Both legs of a 525 g walking toy hang on one rod across its trunk; 60,000 are needed a year. All places are from the trunk's middle plane. Two acetal gear frames carry the rod in bosses that run from 28.1 to 35 mm out: the left one is bored 3.93 mm and must hold it fast, the right one 4.15. The plastic legs turn on it between 45 and 66 mm, bearing mainly at 55.5, and rock 3 degrees each way. Push nuts for a plain 4 mm shaft, 0.9 mm high, go on at 66.2, and caps close the space at 70.1. It is pushed in from the left. A 50 N push on the toy's head can put 84 N on each leg.

Bores and push nuts call for a plain 4 mm rod; what remains open is how it is held and located.

A collar 6 mm across and 1.2 long, from 35 to 36.2 mm, stops on the left boss, so a simple push sets the depth. A knurl inside that boss keeps the rod from turning or sliding. Everywhere else it is smooth, for the legs to run on and the nuts to bite.

The load case is 84 N at 55.5 mm, which is 20.5 mm beyond the boss: 84 × 20.5/6.28 = 274 MPa. That is high for so soft a steel, so the push has to be tested.

At 138 mm long it ends 69 mm out on each side. That is 1.9 mm past the push nut and 1.1 short of the cap. It is cold headed from C10C wire, which upsets the collar without turning, and is nickel plated. The ends have 0.4 mm chamfers to start the nuts.

The part in CadQuery (millimetres):

```python
"""Cross rod. Knurled where the left frame holds it, up to a collar."""

import cadquery as cq

ROD_D = 4
ROD_LONG = 138
ROD_COLLAR = 6
LINK_X = 35
COLLAR_THICK = 1

ROD_STOP = (ROD_COLLAR, LINK_X, COLLAR_THICK + 0.2)
d = ROD_D
long = ROD_LONG
collar = ROD_STOP

result = (
    cq.Workplane("XY")
    .circle(d / 2)
    .extrude(long / 2, both=True)
    .faces("<Z or >Z")
    .edges()
    .chamfer(d / 10)
)
if collar:
    result = result.union(
        cq.Workplane("XY", origin=(0, 0, collar[1]))
        .circle(collar[0] / 2)
        .extrude(collar[2])
    )
```
